Job: the broad wall of a box-shaped lifting mast, used at its front and at its back, so 12 a year for six masts. Measure from the foot plate's top and the mast's middle.

The cap's underside is at 1,507 mm. The box is 490 mm wide and 330 mm deep outside; its two side plates stand between the walls. The front wall has 57 mm wide pads welded on, centred at ±212 mm for guide rails and at -55 mm for a toothed rack. The back wall has the channels of a counterweight's guard.

Both carry pulley brackets with M10 screws at ±54 and ±158 mm, in rows at 1,429, 1,461 and 1,493 mm. The mast bends forward with 22 kN m at its foot, and a guide block can pull on a rail with 9 kN.

The walls are the flanges of the box. With 12.7 mm plate their middles are 317 mm apart, so 22 kN m puts 69 kN into each. Over 490 x 12.7 mm that is 11 MPa. Strength would allow much less plate. I keep 12.7 mm for stiffness, for the welds of the pads, and because it gives the M10 bracket screws 1.2 diameters of thread without nuts inside a closed box.

The wall runs over the full 490 mm, and the side plates fit between. That puts each rail's centre only 20 mm from a side plate's inner face, so the pull of 9 kN bends the wall little.

The twelve holes are symmetrical about the middle, so one plate serves front and back. It is plasma-cut from S355 and tapped, with its edges broken by 0.4 mm. Nothing is machined for the rails here; that is left to the pads.

CAD program (CadQuery, mm):

```python
"""Mast wall."""

import cadquery as cq

T13 = 12.7
T19 = 19.05
EDGE_BREAK = 0.4  # ground on the cut edges that a hand meets; small pieces are tumbled instead
PEDESTAL_TOP = 724
MAST_HALF = 245
MAST_LOW = PEDESTAL_TOP + 2 * T19
MAST_TOP = 2282
ROPE_X = 106
BRACKET_BOLTS = [(u, -27 - 32 * k) for u in (-52, 52) for k in range(3)]
SIDES = (1, -1)  # left, right

MAST_H = MAST_TOP - T13 - MAST_LOW
BRACKET_TAPS = [(s * ROPE_X + u, MAST_TOP + v - MAST_LOW) for s in SIDES for u, v in BRACKET_BOLTS]

result = (
    cq.Workplane("XY")
    .box(2 * MAST_HALF, MAST_H, T13, centered=(True, False, False))
    .faces("|Z")
    .edges()
    .chamfer(EDGE_BREAK)
    .faces(">Z")
    .workplane(origin=(0, 0, 0))
    .pushPoints(BRACKET_TAPS)
    .hole(10)
)
```
